The powered rear stop of a sheet metal shear rides on two carriages, each guided by one round rod. This part is the bearing between a carriage and its rod.

Requirements, measured from the carriage's front face along the rod:
- The carriage's bore is 36.00 mm and runs through its full 90 mm. Wipers fill the first and last 5 mm.
- The rod is hardened and ground to 28.525 mm. Running play is to be about 0.05 mm on diameter.
- A grease passage opens into the side of the bore at 45 mm.
- The carriage and its share of the stop weigh up to 160 N, centred up to 40 mm ahead of the bore's middle. A hand push of 200 N acts along the rod, 115 mm below its axis.
- Travel is 630 mm at 23 mm/s, among dust and scale.
- Yearly need: 300 pieces.

Slow sliding on a hardened rod with grease suits tin bronze, CuSn12, turned from cored bar.

The bush uses all 80 mm between the wipers, because length resists tilting. The push gives 200 N x 115 mm = 23 N m, and 6M / (d L²) puts about 0.75 MPa on the ends of the bore. The weight, 40 mm off centre, adds about 0.3 MPa.

The outside is 36.05 mm for a press fit. Pressing closes the bore by about as much, so it is turned to 28.625 mm and ends at 28.575 mm, which leaves the 0.05 mm of play.

A 3 mm hole at mid-length meets the grease passage. It feeds a ring groove, 4.15 mm wide and 1 mm deep, that carries grease round the rod. Chamfers of 0.8 mm at both ends lead the bush into the carriage and the rod into the bush.

The model, in build123d:

```python
"""Rod bush. z runs along the rod from the bush's front end, which lies 5 mm behind the carriage's front face."""

from build123d import *

BUSH_PRESS = 0.05
RING_GROOVE_W = 4.15
GREASE_GROOVE_DEPTH = 1
GREASE_HOLE = 3
CARRIAGE_L = 90
ROD_D = 28.575
ROD_BUSH_D, ROD_WIPER_T = 36, 5
UP = (0, 0, 1)
BACK = (0, 1, 0)
RIGHT = (1, 0, 0)


def facing(x, y, z, out=UP, across=None):
    """A place whose own z axis points along out."""
    across = across or (RIGHT if out[0] == 0 else (0, out[0], 0))
    return Plane((x, y, z), x_dir=across, z_dir=out).location


CUT_AWAY = Mode.SUBTRACT
STANDING = (Align.CENTER, Align.CENTER, Align.MIN)


def rod(d, z0, z1, at=Location(), mode=Mode.ADD):
    """A cylinder from z0 to z1 along the z axis of one place or several."""
    with Locations(*[p * Pos(0, 0, z0) for p in (at if isinstance(at, list) else [at])]):
        Cylinder(d / 2, z1 - z0, align=STANDING, mode=mode)


def bore(d, z0, z1, at=Location()):
    rod(d, z0, z1, at, CUT_AWAY)


def break_ends(part, size):
    """Chamfers the round edges at both ends of a turned piece."""
    rims = part.edges().filter_by(GeomType.CIRCLE).group_by(Axis.Z)
    chamfer(rims[0] + rims[-1], size)


def bush(inside, outside, length):
    with BuildPart() as part:
        rod(outside, 0, length)
        bore(inside, 0, length)
        break_ends(part, 0.8)
    return part.part


size = ROD_D
seat = ROD_BUSH_D
press = BUSH_PRESS
length = CARRIAGE_L - 2 * ROD_WIPER_T
toward = BACK

inside, outside = size + press, seat + press
with BuildPart() as part:
    add(bush(inside, outside, length))
    bore(inside + 2 * GREASE_GROOVE_DEPTH, (length - RING_GROOVE_W) / 2, (length + RING_GROOVE_W) / 2)
    bore(GREASE_HOLE, 0, outside, facing(0, 0, length / 2, toward))

result = part.part
```
